A motor cable must pass from the dry inside of an underwater vehicle into a flooded thruster tunnel, and this part holds its screw-in penetrator. The tunnel is a 6061 aluminium tube, 71.8 mm outside and 67 mm inside, with a 12 mm radial hole; nothing but the penetrator may stand into the bore. The tube slides into the vehicle's hull through 72 mm holes and is welded there, so nothing may stand out from it before it is in. The penetrator's place is then reached through the hull's open end, which is 151 mm wide and up to 137 mm away. The penetrator has an M8 x 1 thread 12 mm long under a 13 mm hexagon, which seats on the dry side 42.9 mm from the tunnel's axis and seals there with an O-ring in a gland 11.9 mm across. Water at 0.3 MPa, fresh or salt, pushes it outward. Six are needed a year.

The tube's wall is 2.4 mm, which would give two turns of thread and a curved face under the O-ring. I need a flat seat and more thread, so I turn a small boss from 6061 and weld it to the tube from the dry side, once the tube is in the hull.

The seat has to be 42.9 mm from the axis and the tube's crest is at 35.9, so the body is 7 mm high. Its 16 mm diameter leaves a 2 mm land round the 11.9 mm gland and carries the whole hexagon. A spigot of 11.9 x 2 mm centres it in the 12 mm hole and stops 0.4 mm short of the bore.

The thread runs through all 9 mm. The water pushes with only 0.3 x π/4 x 11.9² = 33 N, so strength is no concern. The seat is faced and the thread tapped after welding, through the hull's open end, because the heat would pull finished ones out of shape. For this the body is first turned 0.5 mm higher than drawn. Anodising follows.

CAD program (CadQuery, mm):

```python
"""Tunnel boss, as finished. z = 0 is the shoulder on the tube's crest, 35.9 mm from the tunnel's axis; z points away from that axis, to the dry side."""

import cadquery as cq

ENTRY_D = 16
ENTRY_HOLE = 12
ENTRY_H = 7
ENTRY_SPIGOT = 2
ENTRY_THREAD = 8

boss = (
    cq.Workplane("XY")
    .circle(ENTRY_D / 2)
    .extrude(ENTRY_H)
    .union(
        cq.Workplane("XY")
        .workplane(offset=-ENTRY_SPIGOT)
        .circle((ENTRY_HOLE - 0.1) / 2)
        .extrude(ENTRY_SPIGOT)
    )
    .cut(
        cq.Workplane("XY")
        .workplane(offset=-ENTRY_SPIGOT)
        .circle(ENTRY_THREAD / 2)
        .extrude(ENTRY_SPIGOT + ENTRY_H)
    )
)

result = boss
```
